An ornamental gear, fixed, for the lower right of a skeleton wall clock; 1,500 a year, in bright metal like the cast frame around it.

Take the gear's centre and back face as datum, x right, y up. The dial centre is at (-72.3, 41.8).
- The back rests on a 12 mm wide bar under the centre. It also rests on a ledge on the side away from the dial centre, whose inner edge, 39.5 mm out, must be covered.
- The frame has a round recess of 50 mm radius for the gear.
- An M5 stud with a 15 mm domed head clamps it through the centre.
- A sheet disc lies on its front, 5.5 mm above the back, held by an M3 x 6 screw at (-11.7, 6.8).
- A clock movement, 56 mm square with 6 mm corner radii, sits on the dial centre and fills the first 4 mm of height above the gear's back.

Loads are only those of clamping and dusting, and a share of the disc's weight. The disc carries the movement and hands, about 1.4 N in all, and hangs on three such screws, one of them in this gear.

The movement decides the tooth count. Its rounded corner comes to about 48 mm from the gear's centre, and I want a tip radius of 48 to fill the recess with 2 mm to spare. So I cast 16 teeth of a full 20 and leave the side facing the movement plain. There the 44 mm body clears the corner by 4 mm.

Sand-cast aluminium A356, polished and nickel plated, gives the same surface as the frame. The teeth are coarse, 4 mm high with sloping flanks, and inside corners are rounded by 1.5 mm so that the sand holds.

Four windows of different shapes open the face. They stop at radius 38, so the rim covers the ledge's inner edge. The narrowest spokes between them are a little over 4 mm at the back. The area round the stud and the disc screw stays solid, with a 5.5 mm clearance hole and an M3 thread right through.

The part in FreeCAD (millimetres):

```python
"""Right gear."""

import FreeCAD as App
import Part
from FreeCAD import Vector
from math import acos, atan2, cos, degrees, hypot, radians, sin, tan

DRAFT = 2
RIGHT_TEETH = (48, 20, 207, 16, 8)  # no teeth beside the movement
TOOTH_H, TOOTH_FLANK, GEAR_CORNER, GEAR_EDGE = 4, 20, 1.5, 1
GEAR_T = 5.5
LOW_GEAR_R, GEAR_ANGLE = 83.5, 120
RIGHT_RIM_R = 38
RIGHT_ROUNDS = [((32.5, 3.5), 15.5), ((13.5, -22), 12), ((-24, -36), 23.5)]
RIGHT_WINDOW = [(-8, 15), (14.5, 15), (38, 35), (-8, 45)]
DISC_SCREW_R = 70
M3 = 3
M5_CLEAR = 5.5


def polar(r, angle, origin=(0, 0)):
    """The point at r from the dial's centre, clockwise from twelve, seen from origin."""
    return (r * sin(radians(angle)) - origin[0], r * cos(radians(angle)) - origin[1])


RIGHT_AT = polar(LOW_GEAR_R, GEAR_ANGLE)
RIGHT_TAP = polar(DISC_SCREW_R, GEAR_ANGLE, RIGHT_AT)
SLOPE = GEAR_T * tan(radians(DRAFT))  # how far the draft moves a side at the front


def on_arc(centre, r, angle):
    """The point at r from centre, counterclockwise from +x."""
    return (centre[0] + r * cos(radians(angle)), centre[1] + r * sin(radians(angle)))


def outline(arcs, z, inset):
    """A closed wire of arcs (centre, radius, start, end) joined by lines, moved inwards by inset."""
    edges = []
    first = last = None
    for centre, r, start, end in arcs:
        r += -inset if end > start else inset
        a, middle, b = [Vector(*on_arc(centre, r, t), z) for t in (start, (start + end) / 2, end)]
        if last is None:
            first = a
        elif a.distanceToPoint(last) > 1e-5:
            edges.append(Part.makeLine(last, a))
        edges.append(Part.Arc(a, middle, b).toShape())
        last = b
    if last.distanceToPoint(first) > 1e-5:
        edges.append(Part.makeLine(last, first))
    return Part.Wire(edges)


def drafted(arcs, inset):
    """A solid with drafted sides, smaller by inset at the front."""
    wires = [outline(arcs, 0, 0), outline(arcs, GEAR_T, inset)]
    return Part.makeLoft(wires, True, True)


def toothed(tip_r, teeth, first, cast, width):
    """The arcs round the wheel, with rounded tips and roots."""
    r, root_r = GEAR_CORNER, tip_r - TOOTH_H
    normal = 90 - TOOTH_FLANK
    c, s = cos(radians(normal)), sin(radians(normal))
    flank = (tip_r - TOOTH_H / 2) * c + width / 2 * s  # flank's distance from the centre
    tip_x = tip_r - r
    tip_y = (flank - r - tip_x * c) / s
    tip_at, tip_angle = hypot(tip_x, tip_y), degrees(atan2(tip_y, tip_x))
    root = normal - degrees(acos((flank + r) / (root_r + r)))

    arcs = []
    for i in range(cast):
        a = first + i * 360 / teeth
        following = a + 360 / teeth if i < cast - 1 else first + 360
        low_root, high_root = [on_arc((0, 0), root_r + r, a + t) for t in (-root, root)]
        low_tip, high_tip = [on_arc((0, 0), tip_at, a + t) for t in (-tip_angle, tip_angle)]
        arcs += [
            (low_root, r, a - root - 180, a - normal - 180),
            (low_tip, r, a - normal, a),
            (high_tip, r, a, a + normal),
            (high_root, r, a + normal + 180, a + root + 180),
            ((0, 0), root_r, a + root, following - root),
        ]
    return arcs


def round_window(centre, radius):
    """The arcs of a round window cut off by the rim."""
    r = GEAR_CORNER
    away, a = hypot(*centre), degrees(atan2(centre[1], centre[0]))
    q, p = RIGHT_RIM_R - r, radius - r
    g = acos((q**2 + away**2 - p**2) / (2 * q * away))
    e = degrees(atan2(q * sin(g), q * cos(g) - away))
    g = degrees(g)
    return [
        ((0, 0), RIGHT_RIM_R, a - g, a + g),
        (on_arc((0, 0), q, a + g), r, a + g, a + e),
        (centre, radius, a + e, a + 360 - e),
        (on_arc((0, 0), q, a - g), r, a + 360 - e, a + 360 - g),
    ]


def straight_window():
    """The arcs of the straight-sided window cut off by the rim."""
    r, q = GEAR_CORNER, RIGHT_RIM_R - GEAR_CORNER
    (left, bottom), (x, y), (x2, y2), _ = RIGHT_WINDOW
    normal = degrees(atan2(x - x2, y2 - y))
    c, s = cos(radians(normal)), sin(radians(normal))
    side = x * c + y * s - r
    right_end = normal + degrees(acos(side / q))
    left_end = degrees(acos((left + r) / q))
    return [
        ((left + r, bottom + r), r, -180, -90),
        (((side - (bottom + r) * s) / c, bottom + r), r, -90, normal),
        (on_arc((0, 0), q, right_end), r, normal, right_end),
        ((0, 0), RIGHT_RIM_R, right_end, left_end),
        (on_arc((0, 0), q, left_end), r, left_end, 180),
    ]


def right_gear_casting():
    """A sand-cast plate: flat back on the parting, drafted sides, rounded front edges."""
    plate = drafted(toothed(*RIGHT_TEETH), SLOPE)
    plate = plate.cut(drafted(straight_window(), -SLOPE))
    for centre, r in RIGHT_ROUNDS:
        if hypot(*centre) + r < RIGHT_RIM_R:
            window = Part.makeCone(r, r + SLOPE, GEAR_T, Vector(*centre, 0))
        else:
            window = drafted(round_window(centre, r), -SLOPE)
        plate = plate.cut(window)
    front = max(plate.Faces, key=lambda face: face.CenterOfMass.z)
    return plate.makeFillet(GEAR_EDGE, front.Edges)


casting = right_gear_casting()
tap = RIGHT_TAP

bore = Part.makeCylinder(M5_CLEAR / 2, GEAR_T)
tapped = Part.makeCylinder(M3 / 2, GEAR_T, Vector(*tap, 0))
result = casting.cut(bore).cut(tapped)
Part.show(result)
```
